A folding stay props a parts washer's lid, and this mount joins the stay's arm to the lid's cross-member, on a flat 52 mm wide from front to back. The arm is 21.5 mm wide and turns on a 5 mm pin, parallel to the hinge and 28 mm below that flat; the arm's end sweeps a 13 mm radius about the pin, and 27.5 mm is free between the pin's head and its washer. Pulling the lid shut pushes the pin toward the lid's front edge with up to 250 N, parallel to the lid, in a damp workshop; output is 20,000 a year.

The arm needs a cheek on each side so that the pin is not loaded as a cantilever. A U of 2 mm DC01 steel gives both cheeks and the base in one piece.

Inside it is 22.5 mm wide, which leaves the arm 0.5 mm a side to turn freely under paint. Outside it is 26.5 mm, so the pin's head and washer still have 1 mm of play. The 5.4 mm holes let the pin in after coating.

The push lies in the plane of the cheeks, where they are stiff. They widen from 22 mm at the pin to 40 mm at the base: 250 N x 28 mm over 1,067 mm³ is 7 MPa. The long base matters more for the spot welds, because it spreads the same 7,000 N mm over a greater distance.

Between pin and base there is 26 mm of open depth, twice what the arm's end sweeps. A progressive die pierces and bends the part, and it is powder coated with the lid.

CAD program (OpenSCAD, mm):

```openscad
// Lid clevis, drawn upside down: the pin lies along x through the origin, and the face that is welded to the flat is at z = -28.

$fn = 96;

STOUT = 1.2;
PLATE = 2;
PIN_HOLE = 5.4;
SIDE_PLAY = 1;
KNEE_PLAY = 0.6;
EYE = 7.5;
LINK_W = 18.5;
ARM_W = LINK_W + KNEE_PLAY + 2 * STOUT;
CLEVIS_REACH = 28;
CLEVIS_L = 40;
CLEVIS_W = ARM_W + SIDE_PLAY + 2 * PLATE;
eps = 1;

// Upright outline from z = bottom to z = top, with its two lower corners rounded.
module trough(width, bottom, top, r) {
    hull() {
        for (s = [-1, 1])
            translate([s * (width / 2 - r), bottom + r]) circle(r);
        translate([-width / 2, top - 1]) square([width, 1]);
    }
}

// Section of bent sheet, with inside radius t.
module strip(width, t, back, top) {
    difference() {
        trough(width, -back, top, 2 * t);
        trough(width - 2 * t, t - back, top + eps, t);
    }
}

// A U along y with its back at z = -back; both cheeks have the outline of the child, and a pin hole at the origin.
module channel(width, t, back, length) {
    intersection() {
        rotate([90, 0, 0])
            linear_extrude(length + 2 * eps, center = true)
                strip(width, t, back, EYE + 1);
        rotate([90, 0, 90])
            linear_extrude(width + 2 * eps, center = true)
                difference() {
                    children();
                    circle(d = PIN_HOLE);
                }
    }
}

module gusset(length, reach) {
    // slope of the sides, which run up to (EYE, EYE) before rounding
    slope = atan2(EYE + reach - 4 * PLATE, length / 2 - EYE);
    x = EYE - EYE * tan(slope / 2);
    hull() {
        translate([-length / 2, -reach]) square([length, 4 * PLATE]);
        for (s = [-1, 1])
            translate([s * x, 0]) circle(EYE);
    }
}

channel(CLEVIS_W, PLATE, CLEVIS_REACH, CLEVIS_L)
    gusset(CLEVIS_L, CLEVIS_REACH);
```
